Design the main undercarriage leg of an indoor aircraft that weighs up to 290 g loaded. It connects one wheel to a block beside the boom, and is the only spring there.

Datum: the middle of the wheel's axle. The axle is an aluminium tube, 13 mm long, with a 1.1 mm bore open at both ends; the leg has to hold it at both ends. The wheel and its collars take up 10.4 mm in the middle. The leg's plane is raked by 9°, so that the wheel trails. Straight up this plane, the block has a slot 6 mm wide across the aircraft and 1.3 mm thick. Its mouth is 137 mm above the axle, and its floor 144.4 mm.

Standing load is 1 N. A landing brings 0.018 J to each leg, and the block should see no more than 3 N from it. Touchdown with drift adds 1 N sideways at the wheel. Quantity: six a year.

The leg must stand under 1 N, yet yield below 3 N. A slender wire does both, because it bows at a set load. I bend a hairpin from 1 mm spring steel, which also fits the axle's bore.

Two wires, held at the top and free to sway at the bottom, bow at 2 × π² × 207,000 × 0.049 / (4 × 137²) = 2.7 N. The landing's 0.018 J then takes at least 7 mm of travel, and more because the rake lets the wire bend before it bows. Wire of 0.8 mm would bow at 1.1 N, hardly more than the standing load.

The sides are 140 mm long and splay by 2.7° each, from a narrow crown that fits the slot to the width of the axle. The ends turn inward by 6 mm and leave 1 mm between them inside the tube, which closes the frame. The leg is sprung open to fit the wheel. One newton sideways puts about 700 MPa into the wires at the slot, which spring steel bears. All bends have a 2 mm radius.

The model, in OpenSCAD:

```openscad
// Leg. A hairpin whose inturned ends meet in the wheel's axle. It carries 1 N at rest, and bows as a spring from 2.7 N.
// Drawn flat from the middle of the axle: x across the aircraft, y up the leg's raked plane.

$fn = 96;
eps = 0.01;

SPRING_WIRE = 1;  // the leg's wire
WIRE_R = 2;  // the radius of its bends
LEG_L = 140;
AXLE_L = 6;
AXLE_GAP = 0.5;
LEG_SPLAY = asin((AXLE_L + AXLE_GAP) / LEG_L);

// each move: feed, bend, radius
leg_path = [
    [AXLE_L, 90 + LEG_SPLAY, WIRE_R],
    [LEG_L, 180 - 2 * LEG_SPLAY, WIRE_R],
    [LEG_L, 90 + LEG_SPLAY, WIRE_R],
    [AXLE_L, 0, 0]
];

// Feeds along +x and bends towards +y, then carries on from the end of the bend.
module make_wire(moves, d, i = 0) {
    feed = moves[i][0];
    bend = moves[i][1];
    radius = moves[i][2];
    before = i > 0 ? eps : 0;  // straights run into the bends beside them
    after = bend > 0 ? eps : 0;

    translate([-before, 0, 0])
        rotate([0, 90, 0])
            cylinder(d = d, h = before + feed + after);

    if (bend > 0)
        translate([feed, radius, 0]) {
            rotate([0, 0, -90])
                rotate_extrude(angle = bend)
                    translate([radius, 0])
                        circle(d = d);
            if (i + 1 < len(moves))
                rotate([0, 0, bend])
                    translate([0, -radius, 0])
                        make_wire(moves, d, i + 1);
        }
}

translate([AXLE_GAP, 0, 0])
    make_wire(leg_path, SPRING_WIRE);
```
